Each hollow side case of an air shower is 225 mm wide, 1,500 long and 2,050 high, and this part is the half with the lamps: half the long outer wall, the end face, and the strip behind the door frame. With heights from the case's foot and depths from the end face, a door jamb 70 mm deep is held by M6 screws 35 in at 150, 700, 1,250 and 1,800, the middle two taking a lock's pull of 1,500 N, and its leads pass 22 in at 1,700; two lamps and a stop button with 22 mm threads sit 115 from the cabin side at 1,849, 1,749 and 1,649, and above 1,950 the roof's apron reaches to 68.2. The other half joins at 750, decks and ribs stiffen the wall indoors against 625 Pa, and each of the 500 a year may weigh 30 kg.

Mass sets the gauge. The blank is about 1,060 × 2,050 mm, which at 1 mm is 17 kg of steel; at 2 mm it would be 34, over the limit. So I take 1 mm DC01 and leave the stiffness to the folds and to the decks and ribs behind.

One sheet gives a 20 mm seam flange, the 750 mm wall, the 225 mm end face and a 70 mm return. The return is as deep as the jamb, which puts the four 6.6 mm screw holes in its middle, 35 mm from either edge. Two screws share the lock's pull: 750 N on 6 × 1 mm² is 125 MPa of bearing pressure. Above 1,950 the return is cut back by 2 mm to let the roof's apron in.

The end face has three 22.3 mm holes for the lamps and the button, and the return a 20 mm hole for a grommet round the leads. Laser and press brake need no special tools for 500 a year. Powder coating comes after welding, so it covers the seams.

CAD program (FreeCAD, mm):

```python
"""Control skin: x runs outward from the cabin side, y from the seam to the end face at 750, z up from the case's foot.
The heights named below count from the ground, 50 under the foot."""

import FreeCAD as App
import Part
from FreeCAD import Vector

WIDTH, DEPTH, HEIGHT = 1240, 1500, 2100
AISLE = 790
CASE, HALF = (WIDTH - AISLE) / 2, DEPTH / 2
PLINTH = 50
SKIN_R = 2.5  # inside the upright folds of the cases
LINTEL = 2000
T, TAB = 1.0, 20  # sheet of the cases and the lining, and its welding flanges
PLAY = 0.2  # between sheet edges that meet; sealed with silicone
FRAME_D = 70
CLEAT_Z = (200, 750, 1300, 1850)
REBATE = 12
POST = 30
WALL_V = HALF - FRAME_D
POST_V = WALL_V + T
OPEN_V = POST_V - POST
LAMP_U, RED_Z, GREEN_Z, STOP_Z = 115, 1899, 1799, 1699
PILOT_HOLE = 22.3
JAMB_WAY_Z, GROMMET_HOLE = 1750, 20  # the leads of lock and door switch pass its grommet
JAMB_LANE_V = 728
CLEAR = {3: 3.4, 4: 4.5, 5: 5.5, 6: 6.6, 8: 9, 10: 12}
X, Y = Vector(1, 0, 0), Vector(0, 1, 0)


def outline(points):
    """A closed face through the points (x, y, radius); the rounded corners are square."""
    edges, ends = [], []
    for k, (x, y, r) in enumerate(points):
        p = Vector(x, y, 0)
        before = Vector(*points[k - 1][:2], 0)
        after = Vector(*points[(k + 1) % len(points)][:2], 0)
        start = p + (before - p).normalize() * r
        end = p + (after - p).normalize() * r
        if r:
            centre = start + end - p
            middle = centre + (p - centre).normalize() * r
            edges.append(Part.Arc(start, middle, end).toShape())
        ends.append((start, end))
    for a, b in zip(ends, ends[1:] + ends[:1]):
        edges.append(Part.makeLine(a[1], b[0]))
    return Part.Face(Part.Wire(Part.sortEdges(edges)[0]))


def block(xs, ys, zs):
    """A box between the limits."""
    return Part.makeBox(xs[1] - xs[0], ys[1] - ys[0], zs[1] - zs[0], Vector(xs[0], ys[0], zs[0]))


def holes(d, points, way, reach=5):
    """Holes along the way, reaching so far to each side of their points."""
    return [Part.makeCylinder(d / 2, 2 * reach, Vector(*p) - way * reach, way) for p in points]


def skin():
    """Half a side wall: seam flange, side, end face, and the return for the door frame."""
    r = SKIN_R + T
    section = outline([
        (CASE - TAB, 0, 0), (CASE, 0, r), (CASE, HALF, r), (0, HALF, r), (0, WALL_V, 0),
        (T, WALL_V, 0), (T, HALF - T, SKIN_R), (CASE - T, HALF - T, SKIN_R), (CASE - T, T, SKIN_R), (CASE - TAB, T, 0),
    ])
    p = section.extrude(Vector(0, 0, HEIGHT - PLINTH))
    p = p.cut(block((0, 2 * REBATE), (OPEN_V, WALL_V + 2 * T), (LINTEL - PLINTH - PLAY, HEIGHT)))
    return p.cut(holes(CLEAR[6], [(0, HALF - FRAME_D / 2, z - PLINTH) for z in CLEAT_Z], X))


p = skin()
p = p.cut(holes(PILOT_HOLE, [(LAMP_U, HALF, z - PLINTH) for z in (RED_Z, GREEN_Z, STOP_Z)], Y))
p = p.cut(holes(GROMMET_HOLE, [(0, JAMB_LANE_V, JAMB_WAY_Z - PLINTH)], X))

result = p
Part.show(result)
```
